The camera mast of an inspection robot is a 50 mm square aluminium tube with 4 mm walls, and this part ties its lower end to a flat 8 mm aluminium plate. From the tube's centre on that plate, the part stands in an opening that reaches 44 mm to each side, 50 mm ahead and 53 mm behind. The covers round the opening build up to 7.8 mm above the plate, and a rubber lip closes against the part's edge. Two 5 mm cables come up 39 mm behind the centre, and two 2.5 mm cables 35 mm ahead. A push on the cameras brings 39 Nm in any direction. The mast must return to the same place after service, and tube and foot go through a cleaning bath together. 200 a year.

The tube is welded on, so the foot is 6061 plate, laser cut. At 8 mm it ends 0.2 mm above the covers, and it leaves 1 mm all round for the rubber lip.

Four M5 holes stand 35 mm to each side, clear of the weld. Pushed sideways, the foot tips about its edge, and two screws share 39 Nm at 78 mm: 250 N each, which is little for M5.

Two 5 mm dowels beside the tube bring the mast back to its place. One seat is a slot with 1 mm of room each way, so the spacing of the drilled holes may scatter.

The cables pass through 18 and 12 mm holes, sized for split grommets. Another 12 mm hole opens into the tube, so that the cleaning bath drains out.

Right over the cables, the holes would stand too near the tube. The grommets' 2 mm lips would leave 2 mm for the weld ahead and 3 mm behind, and a 4 mm wall needs a fillet of at least 3 mm, so the front lip would lie 1 mm up on the weld and the rear one would touch it. The 12 mm cable hole therefore stands 37 mm ahead of the tube's centre and the 18 mm hole 40 mm behind it, which leaves 4 mm at both. The cables bend aside by 2 and 1 mm, and 3 mm of plate remain behind the rear hole, enough for its lip. The designer of the plate below is asked to move its two cable holes as far: 2 mm ahead and 1 mm back.

The model, in build123d:

```python
"""Mast foot. -Y is ahead and Z up; the tube's centre on the plate is at (0, 5, 454)."""

from collections import namedtuple
from build123d import *

X = Vector(1, 0, 0)
Z = Vector(0, 0, 1)
SIDES = (1, -1)
PITCH = {3: 0.5, 4: 0.7, 5: 0.8, 6: 1, 8: 1.25}
CLEARANCE = {3: 3.4, 4: 4.5, 5: 5.5, 6: 6.6, 8: 9}
EDGE_BREAK = 0.3
DOWEL_FLOAT = 1  # a dowel's room each way along its slot
Hole = namedtuple("Hole", "at along d depth kind m sink well through way", defaults=(0, 0, None, True, None))


def plain(d, points, along, depth, kind="drill"):
    return [Hole(Vector(p), along, d, depth, kind) for p in points]


def reamed(d, points, along, depth):
    return [h._replace(sink=d + 2 * EDGE_BREAK) for h in plain(d, points, along, depth, "ream")]


def slotted(holes, way):
    """Dowel seats that fit across and are free along a way, so that the distance between two dowels may scatter."""
    return [h._replace(kind="slot", way=way) for h in holes]


def dowel_slot(hole, depth=0, wider=0):
    width = hole.d + wider
    return (Plane(hole.at + hole.along * depth, x_dir=hole.way, z_dir=hole.along) * slot_face(width + 2 * DOWEL_FLOAT, width)).outer_wire()


def clear(m, points, along, depth, well=None):
    """Clearance holes; well is the diameter and depth of a counterbore."""
    return [Hole(Vector(p), along, CLEARANCE[m], depth, "drill", m, well=well) for p in points]


def drill(holes):
    """Takes the holes out of the piece that is being built."""
    cutters = []
    for h in holes:
        if h.kind == "slot":
            cutters.append(Solid.extrude(Face(dowel_slot(h)), h.along * (h.depth + 0.5 * h.through)))
            cutters.append(Solid.extrude_taper(Face(dowel_slot(h, 0, 2 * EDGE_BREAK)), h.along * EDGE_BREAK, 45))
            continue
        r, mouth = h.d / 2, [(h.d / 2, -0.5)]
        if h.well:
            mouth = [(h.well[0] / 2, -0.5), (h.well[0] / 2, h.well[1]), (r, h.well[1])]
        elif h.sink:
            mouth = [(h.sink / 2, -0.5), (h.sink / 2, 0), (r, h.sink / 2 - r)]
        if h.through:
            end = [(r, h.depth + 0.5), (0, h.depth + 0.5)]
        elif h.kind == "tap":
            core, deep = (h.d - PITCH[h.m]) / 2, h.depth + 2 * PITCH[h.m]
            end = [(r, h.depth), (core, h.depth), (core, deep), (0, deep + 0.6 * core)]
        else:
            end = [(r, h.depth), (0, h.depth + 0.6 * r * (h.kind == "ream"))]
        section = Face(Wire.make_polygon([(x, 0, z) for x, z in [(0, -0.5), *mouth, *end]]))
        cutters.append(Plane(h.at, z_dir=h.along) * Solid.revolve(section, 360, Axis.Z))
    add(cutters, mode=Mode.SUBTRACT)


def facing(points):
    return sum((a.cross(b) for a, b in zip(points, points[1:] + points[:1])), Vector()).normalized()


def outline(points, radius=0):
    """A face through corners (u, v) or (u, v, radius)."""
    points = points if facing([Vector(*p[:2]) for p in points]).Z > 0 else points[::-1]
    with BuildSketch() as sketch:
        Polygon(*(p[:2] for p in points), align=None)
        for r in sorted({p[2] if len(p) > 2 else radius for p in points} - {0}):
            fillet([sketch.vertices().sort_by_distance((*p[:2], 0))[0] for p in points if (p[2] if len(p) > 2 else radius) == r], r)
    return sketch.face()


def slot_face(length, width):
    with BuildSketch() as slot:
        SlotOverall(length, width)
    return slot.face()


def oblong(u0, u1, v0, v1):
    return [(u0, v0), (u1, v0), (u1, v1), (u0, v1)]


def grown(points, by):
    """The corners of an outline that is wider all round."""
    pts = [Vector(*p[:2]) for p in points]
    out = [(b - a).normalized().cross(facing(pts)) for a, b in zip(pts, pts[1:] + pts[:1])]
    return [tuple(p + (out[i - 1] + out[i]) * (by / (1 + out[i - 1].dot(out[i]))))[:2] for i, p in enumerate(pts)]


COVER_WALL = 4
TOP_Z = 458
MAST_WELL = oblong(-44, 44, -45, 58)  # the opening for the mast's foot
PLATE_T = 8
DECK_T = 5
SPINE_TOP = TOP_Z - COVER_WALL
Grommet = namedtuple("Grommet", "hole wall bore ways", defaults=(1,))
GROMMETS = {"Motor": Grommet(20, DECK_T, 8), "Riser": Grommet(26, DECK_T, 5.5, 3), "Deck": Grommet(16, DECK_T, 4.5), "Lid": Grommet(17, 3, 5),
            "Mast": Grommet(18, PLATE_T, 5, 2), "Speaker": Grommet(12, PLATE_T, 2.5, 2), "Lead": Grommet(8, 3, 3)}
COLUMN_Y = 5
FOOT_TOP = SPINE_TOP + PLATE_T
FOOT_HOLES = clear(5, [(side * 35, y, FOOT_TOP) for side in SIDES for y in (-35, 43)], -Z, PLATE_T)
FOOT_DOWELS = reamed(5, [(side * 35, COLUMN_Y, FOOT_TOP) for side in SIDES], -Z, PLATE_T)
HEAD_RISER, SPEAKER_RISER = (0, 45), (0, -32)  # the grommets' lips stand 4 mm off the tube, clear of its weld
risers = lambda z, room=0: [h for size, at in (("Mast", HEAD_RISER), ("Speaker", SPEAKER_RISER), ("Speaker", (0, COLUMN_Y))) for h in plain(GROMMETS[size].hole + room, [(*at, z)], -Z, PLATE_T, "cut")]
MAST_FOOT_HOLES = FOOT_HOLES + FOOT_DOWELS[:1] + slotted(FOOT_DOWELS[1:], X) + risers(FOOT_TOP)
points = grown(MAST_WELL, -1)
plane = Plane.XY
start = SPINE_TOP
end = FOOT_TOP
holes = MAST_FOOT_HOLES
windows = ()
radius = 6

with BuildPart() as piece:
    extrude(plane.offset(start) * outline(points, radius), end - start, dir=plane.z_dir)
    for window, corner in windows:
        extrude(plane.offset(start) * outline(window, corner), end - start, dir=plane.z_dir, mode=Mode.SUBTRACT)
    if holes:
        drill(holes)

result = piece.part
```
